A small motor's rear ball bearing, 20 × 27 × 4, must be held in its aluminium cover against a thrust of about 120 N. The bearing sits against a lip in the cover and stands 0.2 mm proud of the cover's rear face. You hold its outer ring from that side.

On the same axis a nut turns with the shaft at 3600 rpm. Its neck is Ø22.6 for the first 1.6 mm above the bearing, and then it widens to Ø30.6, so you have less than 1.6 mm of height under it. The cover has four M2.5 threads on Ø37, at 25°, 115°, 205° and 295°. Screw heads are 4.5 mm across. Other parts on the cover need the space between the screws. We use six in each robot arm, 3,000 a year.

With under 1.6 mm of height, the answer is a flat plate. It is laser-cut from hardened spring steel strip 1 mm thick, which leaves 0.6 mm under the turning nut and needs no tool or heat treatment. Tumbling takes off the burr, and oil keeps off rust.

The bore is Ø24.6. That covers 1.2 mm of the bearing's outer ring and stays 1 mm clear of the nut's neck. The ring is only Ø31 outside, and four ears, 6 mm wide, reach out to the screws, so the space between them stays free. Their roots are rounded by 1 mm.

Because the bearing stands 0.2 mm proud, the plate presses on the bearing and not on the cover. A thrust of 120 N puts 30 N on each ear, 5 mm from its screw: 150 N mm over the 0.52 mm³ left beside the screw hole, or 290 MPa. Drawing the ears down toward the cover adds to this, so the strip has to be hardened.

CAD program (CadQuery, mm):

```python
"""Bearing retainer. Clamps the rear bearing, which stands proud of the cover and takes the motor shaft's thrust both ways."""

import math
import cadquery as cq

CLEARANCE = {2.5: 2.9, 3: 3.4, 4: 4.5, 5: 5.5, 6: 6.6}
REAR_LIP = 12.3
RETAINER_RADIUS, RETAINER_CIRCLE, RETAINER_ANGLE, RETAINER_EAR, RETAINER_THICKNESS = 15.5, 18.5, 25, 6, 1

# Drawn with the first ear on +x, then turned to the screws
plate = (
    cq.Workplane("XY")
    .circle(RETAINER_RADIUS)
    .extrude(RETAINER_THICKNESS)
    .polarArray(RETAINER_CIRCLE - 3, 0, 360, 4)
    .slot2D(6 + RETAINER_EAR, RETAINER_EAR)
    .extrude(RETAINER_THICKNESS)
    .edges("|Z")
    .filter(lambda e: abs(math.hypot(e.Center().x, e.Center().y) - RETAINER_RADIUS) < 0.01)
    .fillet(1)
)
plate = (
    plate.faces(">Z")
    .workplane(origin=(0, 0, RETAINER_THICKNESS))
    .hole(2 * REAR_LIP)
    .faces(">Z")
    .workplane(origin=(0, 0, RETAINER_THICKNESS))
    .polarArray(RETAINER_CIRCLE, 0, 360, 4)
    .hole(CLEARANCE[2.5])
)

result = plate.rotate((0, 0, 0), (0, 0, 1), RETAINER_ANGLE)
```
